This hub joins a driven wheel of a 220 kg indoor vehicle to its gearbox. The gearbox shaft is 22 mm in diameter and ends 27 mm beyond a 30 mm shoulder. It has a key 6 mm wide and 23 mm long that stands 2.5 mm proud, and an M8 thread in its end for a 34 mm washer. A rubber tread, 170 mm inside, 200 mm outside and 50 mm wide, surrounds the hub, and its inner edge is level with the shoulder. Nothing may stand out beyond the tread's outer edge. The wheel carries up to 540 N, and the motor's peak torque, taken at the gearbox shaft, is 69 N m. We need 600 a year.

The key decides the material's strength. At 69 N m it presses with 69 / 0.011 = 6.3 kN on 2.5 x 23 mm, which is 109 MPa. Aluminium 6061-T6 yields at about 275 MPa, so a light hub will do.

It is turned from a sawn slice in two set-ups, and the 6 mm keyway is broached right through. The web is 28 mm thick, 1 mm more than the shaft's length, so the end washer clamps the hub and not the shaft. Outside the web, a dish of 146 mm diameter and 22 mm depth takes the washer and screw head within the tread's width and saves about 1 kg. It leaves a 12 mm rim under the rubber. The outside is a plain cylinder for the rubber to bond to.

Six 24 mm holes on a 96 mm circle save another 0.2 kg. The keyway points between two of them. A 0.5 mm lead-in at the shoulder's side helps the hub onto the shaft.

CAD program (CadQuery, mm):

```python
"""Wheel hub."""

import cadquery as cq

LEAD_IN = 0.5
BIG_SHAFT = 22
KEYS = {14: (5, 2.3), 22: (6, 2.8)}  # DIN 6885: key width, depth in the hub
WHEEL_W = 50
HUB_D = 170
HUB_WEB = 28
HUB_DISH = 146
HUB_HOLES = 96
HUB_HOLE = 24


def keyway(d, z0, z1):
    width, depth = KEYS[d]
    return (
        cq.Workplane("XY", origin=(0, 0, z0))
        .box(d / 2 + depth, width, z1 - z0, centered=(False, True, False))
    )


part = (
    cq.Workplane("XZ")
    .lineTo(HUB_D / 2, 0)
    .lineTo(HUB_D / 2, WHEEL_W)
    .lineTo(HUB_DISH / 2 + 1, WHEEL_W)
    .lineTo(HUB_DISH / 2, WHEEL_W - 1)
    .lineTo(HUB_DISH / 2, HUB_WEB + 1)
    .tangentArcPoint((-1, -1))
    .lineTo(0, HUB_WEB)
    .close()
    .revolve(360, (0, 0, 0), (0, 1, 0))
)

# A seat with a lead-in at its mouth.
part = part.cut(cq.Workplane("XY").circle(BIG_SHAFT / 2).extrude(HUB_WEB))
part = part.faces("<Z").edges(cq.selectors.RadiusNthSelector(0)).chamfer(LEAD_IN)

part = part.cut(keyway(BIG_SHAFT, 0, HUB_WEB))

holes = (
    cq.Workplane("XY")
    .polarArray(HUB_HOLES / 2, 30, 360, 6)
    .circle(HUB_HOLE / 2)
    .extrude(HUB_WEB)
)

result = part.cut(holes)
```
